The body of an outdoor drone is a lower shell and a canopy, with a 2 mm gap between their rims once screwed down. We need the seal for the seam along one side.

From the aircraft's centre, x outward and y along the side, the wall's outer face is straight at x = 119 mm between y = ±74 mm. It then turns 45° inward round a 12 mm radius at each end. The land to seal on runs from 1 mm outside that face to 1.5 mm inside it. A surrounding skirt starts 1.4 mm outside.

Rubber arm seals sit on the slanted faces, centred at (99, ±99) mm. Each has a 39 mm seat and a 44 mm lip. Within 22.5 mm of their centres the land's outer 1 mm is missing. Rain and dust must stay out, and the canopy comes off for service. Quantity: 400 a year.

Closed-cell foam seals the long, slightly uneven plastic rims without much screw force. I take 3 mm self-adhesive sheet, which the 2 mm gap squeezes by a third. The adhesive holds it on the lower shell when the canopy is lifted.

The strip is 3 mm wide, from 1 mm outside the wall face to 2 mm inside, so it covers the whole land and stays clear of the skirt. It follows the side and both rounded corners in one piece, leaving no joint at the bends.

Each end stops 19.5 mm from an arm seal's centre. That brings it 2.5 mm in behind the 44 mm lip, closing the path between the two seals. Near the ends it narrows to 2 mm, because the land's outer part is missing there.

The flat outline is cut by laser, which needs no die.

The part in OpenSCAD (millimetres):

```openscad
// Side gasket.

$fn = 96;

SEAL_SEAT_D = 39;
SEAL_DEPTH = 6;
SHELL_PLAN = [119, 130, 140];
SHELL_WALL = 1.5;
SHELL_CORNER = 12;
SEAM_FREE = 3;
FLANGE_W = 1;
SKIRT_BREAK = 45;

module octagon(plan, inset = 0, radius = SHELL_CORNER) {
    half_w = plan[0] - inset;
    half_l = plan[1] - inset;
    reach = (plan[2] - inset) * sqrt(2);
    right = [
        [reach - half_l, -half_l],
        [half_w, half_w - reach],
        [half_w, reach - half_w],
        [reach - half_l, half_l]
    ];
    r = radius - inset;
    offset(r = r) offset(delta = -r)
        polygon(concat(right, [for (p = right) -p]));
}

// One rectangle across each of the four diagonal sides.
module arm_gaps(width) {
    for (a = [45 : 90 : 315])
        rotate(a)
            translate([SHELL_PLAN[2], 0])
                square([2 * SEAL_DEPTH, width], center = true);
}

// Where flange and skirt give way to the lips of the arm seals.
module seam_breaks() {
    arm_gaps(SKIRT_BREAK);
}

module strips() {
    difference() {
        union() {
            difference() {
                octagon(SHELL_PLAN, inset = -FLANGE_W);
                seam_breaks();
            }
            octagon(SHELL_PLAN);
        }
        octagon(SHELL_PLAN, inset = SHELL_WALL + 0.5);
        arm_gaps(SEAL_SEAT_D);
    }
}

// The strip on the +x side, between two arm seals.
linear_extrude(SEAM_FREE)
    intersection() {
        strips();
        translate([SHELL_PLAN[2] / sqrt(2), -SHELL_PLAN[1]])
            square([SHELL_PLAN[0], 2 * SHELL_PLAN[1]]);
    }
```
